- A servo in a drone's right wing hangs on a removable cover in the lower skin. This part holds the cover, and reinforces the skin round the hole.
- Datum: the cover's outer face under the servo's shaft; x outboard, y aft, z into the wing.
- Cover: 52 x 52 x 1.6 mm, from x = -38 to 14 and y = -33 to 19, corners of 4 mm. It has four 2.5 mm holes, 4.5 mm in from its edges, for 2.2 x 6.5 mm tapping screws.
- The cover must lie flush with the skin, which is about 1 mm thick and slightly curved.
- The servo comes out with its cover. Its case fills x = -27 to 0 and y = -21.5 to 7; its plug x = -34 to -27 and y = -13 to -1; its lugs, with their posts and screws, x = -13 to -3 and y = -27.5 to 13; its arm, inside the cover, x = 1.1 to 4.1 and y = -7 to 7.
- Load: 42 N from the pushrod, either way.
- Yearly quantity: 60.

One face must follow a curved skin and the other must seat a flat cover, so I print the frame in PA12 powder. The curve then costs nothing, and the nylon holds tapping screws well.

The frame is 62 mm square and laps the skin by 4.6 mm all round, where it is glued. That spreads the pushrod's 42 N into a sheet that could not hold a screw. The cover seats 1.6 mm inside the skin's outer face, with a 0.4 mm seam. Skin and glue make up about 1 mm of that, and a shallow rebate in the frame the rest. As the skin curves and twists a little, the flat cover lies flush to about 0.5 mm. Under it a ledge reaches 2.5 mm inside the cover's edge and leaves an opening of 47 x 47 mm, enough for the servo with its plug.

The ledge is only 1.6 mm thick, too little for a thread. So each corner has a boss of 6.4 mm diameter and height with a 1.7 mm pilot hole. After passing the cover, a screw has 4.9 mm left to bite. The bosses reach 5.2 mm into the corners of the opening, and stay 6 mm clear of the servo.

CAD program (CadQuery, mm):

```python
"""Right servo frame: the left one, mirrored. The origin is the brief's datum, but x runs inboard here, so the cover lies from x = -14 to 38."""

import math
import cadquery as cq

HALF_SPAN = 1410
FOLD_X = 517  # the wings fold here
FOLD_GAP = 1
TIP_X = 1014  # the tips fold here
WALL = 0.9  # skins as formed from 1 mm sheet; the wings' come up to 0.2 thicker from 1.2 mm
BOND = 0.15  # glue line of printed strips, frames and ledges
LEADING_Y = [(0, -377), (40, -363), (80, -335), (120, -302), (160, -268), (200, -243), (250, -219), (350, -174), (517, -99), (800, 27), (1100, 161), (1410, 300)]
LEADING_Z = [(0, 238), (200, 239), (350, 237), (517, 233), (800, 226), (1000, 222), (1120, 221), (1220, 224), (1320, 230), (1410, 236)]
ROOT_TRAILING = (240, 120)
FOLD_TRAILING = (FOLD_X, 247)
KINK = (1151, 421)
RAKE = (1342, 375)
TIP = (HALF_SPAN, 300)
TRAILING_Z = [(0, 235), (120, 235), (240, 235), (350, 237), (517, 240), (800, 246), (1013, 249), (1151, 250), (1342, 247), (1410, 237)]
HALF_THICKNESS = [(0, 26), (150, 24), (350, 22), (517, 21), (800, 17), (1000, 14), (1151, 11), (1280, 6), (1360, 2), (1410, 0)]
CAMBER = 0.16  # of the half thickness, reflexed behind REFLEX of the chord
REFLEX = 0.8
SEAM = 0.4  # gap round hatch, covers and sleeves
ELEVON_END = TIP_X - 4
ELEVON_CHORD = 39
ELEVON_GAP = 2.5
SERVO_X = 770
SERVO_AHEAD = 85
COVER_X, COVER_Y, COVER_T = (-38, 14), (-33, 19), 1.6
COVER_SCREWS = [(x, y) for x in (COVER_X[0] + 4.5, COVER_X[1] - 4.5) for y in (COVER_Y[0] + 4.5, COVER_Y[1] - 4.5)]


def fair(table):
    """A batten through a table of offsets: a natural cubic spline."""
    table = [(-a, b) for a, b in table[:0:-1]] + table
    a, b = zip(*table)
    h = [q - p for p, q in zip(a, a[1:])]
    lean, load = [0], [0]
    for i in range(1, len(h)):
        pivot = 2 * (h[i - 1] + h[i]) - h[i - 1] * lean[-1]
        load.append((6 * ((b[i + 1] - b[i]) / h[i] - (b[i] - b[i - 1]) / h[i - 1]) - h[i - 1] * load[-1]) / pivot)
        lean.append(h[i] / pivot)
    bend = [0] * len(a)
    for i in range(len(h) - 1, 0, -1):
        bend[i] = load[i] - lean[i] * bend[i + 1]

    def value(v):
        i = min(max(sum(p <= v for p in a) - 1, 0), len(h) - 1)
        t = (v - a[i]) / h[i]
        return (1 - t) * b[i] + t * b[i + 1] + h[i] ** 2 / 6 * (((1 - t) ** 3 - 1 + t) * bend[i] + (t**3 - t) * bend[i + 1])

    return value


leading_y, leading_z, trailing_z, half_thickness = (fair(t) for t in (LEADING_Y, LEADING_Z, TRAILING_Z, HALF_THICKNESS))


def blend(a, b, radius):
    """The larger of a and b, with the corner rounded."""
    return max(a, b) + max(radius - abs(a - b), 0) ** 3 / (6 * radius**2)


def line_at(p, q, x):
    return p[1] + (q[1] - p[1]) * (x - p[0]) / (q[0] - p[0])


def trailing_y(x):
    """The trailing edge with its kinks eased: the sections are laid out to it."""
    y = blend(ROOT_TRAILING[1], line_at(ROOT_TRAILING, FOLD_TRAILING, x), 25)
    y = -blend(-y, -line_at(FOLD_TRAILING, KINK, x), 12)
    y = -blend(-y, -line_at(KINK, RAKE, x), 45)
    return -blend(-y, -line_at(RAKE, TIP, x) - 8, 25)


def nose_y(x):
    return leading_y(x) + WALL


def inside_z(x, y, side):
    """Height of the inner face of the upper (1) or lower (-1) skin, outboard of the fold."""
    s = max(y - nose_y(x), 0) / (trailing_y(x) - nose_y(x))
    t, ahead = max(half_thickness(x), 0), max(1 - s, 0)
    middle = leading_z(x) + (trailing_z(x) - leading_z(x)) * s
    middle += CAMBER * t * 9.5 * s * ahead * (REFLEX - s)
    return middle + side * (2.85 * t * math.sqrt(s) * ahead**1.25 * (1 - (0.08 if side > 0 else 0.3) * math.exp(-s / 0.1)) + BOND * (0.3 + min(s, 1)))


def spaced(a, b, steps):
    return [a + (b - a) * k / steps for k in range(steps + 1)]


def slab(height_at, xs, ys, thickness):
    """A plate that follows a surface: from height_at(x, y) up by thickness."""
    rows = []
    for y in ys:
        low, high = ([cq.Vector(x, y, height_at(x, y) + lift) for x in xs] for lift in (0, thickness))
        under, over = (cq.Edge.makeSpline(p, parameters=list(range(len(xs)))) for p in (low, high))
        rows.append(cq.Wire.assembleEdges([under, cq.Edge.makeLine(low[-1], high[-1]), over, cq.Edge.makeLine(high[0], low[0])]))
    return cq.Solid.makeLoft(rows)


def rounded_box(grow, radius, z0, z1):
    """A block over the cover's outline, grown all round."""
    (x0, x1), (y0, y1) = COVER_X, COVER_Y
    return (
        cq.Workplane("XY", origin=((x0 + x1) / 2, (y0 + y1) / 2, z0))
        .rect(x1 - x0 + 2 * grow, y1 - y0 + 2 * grow)
        .extrude(z1 - z0)
        .edges("|Z")
        .fillet(radius)
    )


def hinge_y(x):
    return line_at(FOLD_TRAILING, KINK, x) - ELEVON_CHORD


ELEVON_ROOT = FOLD_X + ELEVON_GAP - FOLD_GAP / 2
HINGE_ENDS = [cq.Vector(x, hinge_y(x), inside_z(x, hinge_y(x), 1) + WALL) for x in (ELEVON_ROOT, ELEVON_END)]
HINGE_WAY = (HINGE_ENDS[1] - HINGE_ENDS[0]).normalized()


def hinge_point(x):
    return HINGE_ENDS[0] + HINGE_WAY * ((x - ELEVON_ROOT) / HINGE_WAY.x)


def servo_plane():
    """The outer face of the left servo's cover: x along the hinge, y aft, the origin under the servo's shaft."""
    aft = cq.Vector(0, 0, 1).cross(HINGE_WAY).normalized()
    spot = hinge_point(SERVO_X) - aft * SERVO_AHEAD
    skin = lambda p: cq.Vector(p.x, p.y, inside_z(p.x, p.y, -1) - WALL)
    middle = spot + HINGE_WAY * (sum(COVER_X) / 2)
    a, b = (skin(middle + aft * v) for v in COVER_Y)
    up = HINGE_WAY.cross(b - a).normalized()
    return cq.Plane(spot - up * (spot - a).dot(up), HINGE_WAY, up)


def cover_frame(plane, rim, ledge=1.6, corner=4):
    """Bonded on the lower skin round an opening; the cover lies in its rebate."""
    middle, reach = plane.toWorldCoords((sum(COVER_X) / 2, sum(COVER_Y) / 2, 0)), 55
    under_skin = slab(
        lambda x, y: inside_z(x, y, -1) + BOND - 10,
        spaced(middle.x - reach, middle.x + reach, 10),
        spaced(middle.y - reach, middle.y + reach, 6),
        10,
    )
    bosses = cq.Workplane("XY", origin=(0, 0, COVER_T)).pushPoints(COVER_SCREWS).circle(6.4 / 2).extrude(6.4)
    pilots = cq.Workplane("XY").pushPoints(COVER_SCREWS).circle(1.7 / 2).extrude(12)
    return (
        rounded_box(rim, 6, -2, COVER_T + ledge)
        .cut(cq.Workplane(obj=plane.toLocalCoords(under_skin)))
        .cut(rounded_box(SEAM, corner + SEAM, -3, COVER_T))
        .cut(rounded_box(-2.5, 2, -3, 12))
        .union(bosses)
        .cut(pilots)
    )


result = cover_frame(servo_plane(), 5).mirror("YZ")
```
